A hand-swung jib crane turns on one taper roller bearing at the top of its mast. This part carries that bearing. Heights count from the top face of the mast's steel cap.

- **Cap:** 29 mm thick, with a 60 mm bore on the mast's axis, machined true.
- **Bearing:** 32212, cone bore 60 mm, 28 mm wide, corner radius 2 mm. Its wide end faces down and sits at 49.25 mm. The rib at that end is about 85 mm across.
- **Housing:** it turns with the boom. Its skirt has a 112 mm bore from 31 to 49 mm and must keep dust out with grease. The space above the bearing ends at 91 mm.
- **Load:** 49 kN level, 64 mm above the cap, from any side, with 17 kN downward.
- **Erection:** the 670 kg mast hangs from this part by a DIN 580 M20 eye bolt, removed before the boom goes on.
- **Surroundings:** indoors, dusty, unheated.
- **Volume:** 200 a year.

The pin must hold a bearing against 49 kN of side force and join a steel cap for good. I turn it from S355 bar, which welds well, and grind only the bearing seat.

- **Spigot:** 59.9 mm across and 27 mm long. It centres the pin in the cap and ends 2 mm short of the cap's underside.
- **Body:** 110 mm across, welded round its foot. An 8 mm fillet there sees 49 kN × 64 mm / 53.8 cm³ = 58 MPa in bending. The same diameter leaves a 1 mm gap inside the skirt, which grease can fill.
- **Shoulder:** 76 mm across and 6 mm high. It supports the cone alone and keeps the wider body away from the bearing's rollers.
- **Seat:** 60 m6. Bending at its root is 49 kN × 15 mm / 20.9 cm³ = 35 MPa. The 1.5 mm root radius clears the cone's 2 mm corner.
- **Top:** an M20 thread 34 mm deep takes the eye bolt. A lead-in cone starts the bearing straight.

CAD program (CadQuery, mm):

```python
"""Pivot pin."""

import cadquery as cq

UNDER_BOOM = 3660
CAP_T = 29
CAP_HOLE = 60
CAP_TOP = UNDER_BOOM - 120
REAR_DROP = 2
BOOM_Z = UNDER_BOOM - REAR_DROP / 2  # the beam's underside on the mast's axis
TAPER_BORE = 60
TAPER_T = 29.75
SHAFT_FIT = 0.02
CUP_DEPTH = 40
SKIRT_D = 112
CUP_Z = BOOM_Z - CUP_DEPTH
PIVOT_D = SKIRT_D - 2  # the narrow gap to the housing's skirt keeps grease in and dirt out
PIVOT_BODY, PIVOT_SEAT, PIVOT_ROOT_R, SHOULDER_D, SHOULDER_H = CUP_Z - TAPER_T - CAP_TOP, 34, 1.5, 76, 6
SPIGOT_D, SPIGOT_L = CAP_HOLE - 0.1, CAP_T - 2
EYE_THREAD, EYE_PITCH, EYE_TAP, EYE_CORE = 20, 2.5, 34, 42  # for the erector's DIN 580 eye bolt, which lifts the mast
CHAMFER, LEAD_IN = 1, 3  # seats begin with a cone CHAMFER deep and LEAD_IN long

seat, step, top = (TAPER_BORE + SHAFT_FIT) / 2, PIVOT_BODY - SHOULDER_H, PIVOT_BODY + PIVOT_SEAT
half = [
    (0, -SPIGOT_L), (SPIGOT_D / 2 - CHAMFER, -SPIGOT_L), (SPIGOT_D / 2, CHAMFER - SPIGOT_L),
    (SPIGOT_D / 2, 0), (PIVOT_D / 2, 0), (PIVOT_D / 2, step - LEAD_IN), (PIVOT_D / 2 - CHAMFER, step),
    (SHOULDER_D / 2, step), (SHOULDER_D / 2, PIVOT_BODY), (seat, PIVOT_BODY),
    (seat, top - LEAD_IN), (seat - CHAMFER, top), (0, top),
]
seat_root = cq.selectors.BoxSelector(
    (-seat - 1, -seat - 1, PIVOT_BODY - 1), (seat + 1, seat + 1, PIVOT_BODY + 1), boundingbox=True
)

result = (
    cq.Workplane("XZ")
    .polyline(half).close()
    .revolve(360, (0, 0, 0), (0, 1, 0))
    .edges(seat_root).fillet(PIVOT_ROOT_R)
    .faces(">Z").workplane().hole(EYE_THREAD, EYE_TAP)
    .faces(">Z").workplane().hole(EYE_THREAD - EYE_PITCH, EYE_CORE)
)
```
